This cover closes the electronics end of a 52 mm robot joint against dust, takes heat from its power transistors and steadies a slow output tube; 1,500 are needed a year, for −20 to 80 °C. Measured rearward from the housing's rim (bore 49.5 mm), 45 mm boards lie inside, the transistors end at 11.8 mm under a 17 × 8.6 mm silicone pad 2 mm thick, which wants a fifth of squeeze, and four 4 mm hexagon spacers with M2 threads end at 14 mm, on a 38.5 mm circle at 45° and every 90° on. The tube's 7.99 mm tail ends at 15.8 mm and runs in an 8 × 12 × 3.5 bearing, and plugs must reach a 10.2 × 5.2 mm socket centred at x 2.5, y 17 and two of 4.25 × 8.25 mm at x 16.6, y ±4.8. A rubber gasket 0.5 mm thick, glued to the inside of the cover's floor, hugs all three sockets.

The pad fixes the floor: 13.4 mm behind the rim leaves 1.6 mm over the transistors, a fifth less than the pad's 2 mm. Aluminium 6061 spreads the heat. I turn spigot, floor and bearing seat in one chucking, then mill the openings and anodise.

The cover should seat on the housing's rim and not on the spacers. Pockets 5 mm across and 0.8 mm deep therefore leave 0.2 mm above them, and countersunk M2 screws pull the 2.6 mm floor down. A 49.48 mm spigot, 3 mm long, carries an O-ring groove. The 46.2 mm cavity clears the boards by 0.6 mm.

The tube's bearing sits in a 12.04 mm seat. That play is for a bond, which cures with the cover on, so the bearing lines up with the tube. One window of 11.6 × 6.6 mm serves the large socket and one of 6 × 19.4 mm both small ones. They leave 0.7 mm or more along the sockets' sides and 0.3 mm or more at their corners, so it is the gasket that keeps dust out there, and the cover must not go on without it.

The part in build123d (millimetres):

```python
"""Rear cover."""

from math import cos, radians, sin
from build123d import *

LENGTH = 68
EDGE, LEAD_IN = 0.2, 0.3
PILOT_PLAY = 0.02
BOND_PLAY = 0.04
M16, M2, M25 = 1.6, 2, 2.5
CLEAR = {M16: 1.8, M2: 2.2, M25: 2.7}


def ring_of(circle, count, first=0):
    """(x, y) of evenly spaced places on a circle."""
    turns = [radians(first + 360 * k / count) for k in range(count)]
    return [(circle / 2 * cos(t), circle / 2 * sin(t)) for t in turns]


TUBE_BEARING = (8, 12, 3.5)  # MR128-2RS
ORING_GROOVE_W = 1.3
ORING_GROOVE_DEPTH = 0.8
ORING_LAND = 0.8
SEAM_AT = 52
HOUSING_REAR_BORE = 49.5
CODE_RING = (15.5, 29, 1)
CODE_GAP = 0.4
SENSOR_SIZE = (5, 5, 0.9)
MOTOR_RING_AT = 54.5
CONTROL_T = 1
DRIVE_T = 1.2
POST_CIRCLE, POST_TURN = 38.5, 45
POSTS = ring_of(POST_CIRCLE, 4, POST_TURN)
BOARD_GAP = 4
COVER_GAP = 2.4
CONTROL_AT = MOTOR_RING_AT + CODE_RING[2] + CODE_GAP + SENSOR_SIZE[2]
CONTROL_TOP_AT = CONTROL_AT + CONTROL_T
DRIVE_AT = CONTROL_TOP_AT + BOARD_GAP
DRIVE_TOP_AT = DRIVE_AT + DRIVE_T
POWER_SOCKET = (2.5, 17)
CAN_SOCKETS = [(16.6, 4.8), (16.6, -4.8)]
COVER_D, COVER_EDGE = 51.6, 0.5
COVER_L, COVER_FLOOR = LENGTH - SEAM_AT, DRIVE_TOP_AT + COVER_GAP - SEAM_AT
COVER_BORE, COVER_SPIGOT_L, COVER_LIP_D, COVER_LIP_EDGE, TUBE_SEAT = 46.2, 3, 10.6, 0.1, 2.2
COVER_SINK_D, COVER_POCKET_D, COVER_POCKET = 4.5, 5, 0.8
WINDOW_R = 1.6
WINDOWS = [(POWER_SOCKET, (11.6, 6.6)), ((CAN_SOCKETS[0][0], 0), (6, 19.4))]


def groove(d, floor, z, width):
    """The four corners of a groove that begins at z on the diameter d."""
    return [(d, z), (floor, z), (floor, z + width), (d, z + width)]


def oring_groove(d, z):
    return groove(d - PILOT_PLAY, d - 2 * ORING_GROOVE_DEPTH, z, ORING_GROOVE_W)


COVER_GROOVE, COVER_SEAT_D = -ORING_LAND - ORING_GROOVE_W, TUBE_BEARING[1] + BOND_PLAY
COVER_OUT = [
    (HOUSING_REAR_BORE - PILOT_PLAY, -COVER_SPIGOT_L, LEAD_IN), *oring_groove(HOUSING_REAR_BORE, COVER_GROOVE),
    (HOUSING_REAR_BORE - PILOT_PLAY, 0), (COVER_D, 0), (COVER_D, COVER_L, COVER_EDGE)]
COVER_IN = [
    (COVER_BORE, -COVER_SPIGOT_L, EDGE), (COVER_BORE, COVER_FLOOR), (COVER_SEAT_D, COVER_FLOOR, LEAD_IN),
    (COVER_SEAT_D, COVER_FLOOR + TUBE_SEAT), (COVER_LIP_D, COVER_FLOOR + TUBE_SEAT), (COVER_LIP_D, COVER_L, COVER_LIP_EDGE)]


def corners(outside, inside):
    """The (radius, z) corners round a turned piece's half section, with its chamfers cut."""
    loop = [*outside, *reversed(inside)]
    points = [Vector(p[0] / 2, p[1]) for p in loop]
    result = []
    for k, (point, given) in enumerate(zip(points, loop)):
        beside = (points[k - 1], points[(k + 1) % len(loop)])
        result += [point + (p - point).normalized() * given[2] for p in beside] if len(given) > 2 else [point]
    return [(p.X, p.Y) for p in result]


def half_section(outside, inside):
    with BuildSketch(Plane.XZ) as sketch:
        Polygon(*corners(outside, inside), align=None)
    return sketch.sketch


def from_front(z=0):
    """The plane for holes that enter a front face."""
    return Plane((0, 0, z), x_dir=(1, 0, 0), z_dir=(0, 0, -1))


def from_rear(z):
    return Plane.XY.offset(z)


with BuildPart() as cover:
    revolve(half_section(COVER_OUT, COVER_IN))
    with Locations(from_rear(COVER_L)), Locations(*POSTS):
        CounterSinkHole(CLEAR[M2] / 2, COVER_SINK_D / 2, COVER_L - COVER_FLOOR, counter_sink_angle=90)
    with Locations(from_front(COVER_FLOOR)), Locations(*POSTS):
        Hole(COVER_POCKET_D / 2, COVER_POCKET)
    with BuildSketch(from_rear(COVER_FLOOR)):
        for centre, size in WINDOWS:
            with Locations(centre):
                RectangleRounded(*size, WINDOW_R)
    extrude(amount=COVER_L - COVER_FLOOR, mode=Mode.SUBTRACT)

result = cover.part
```
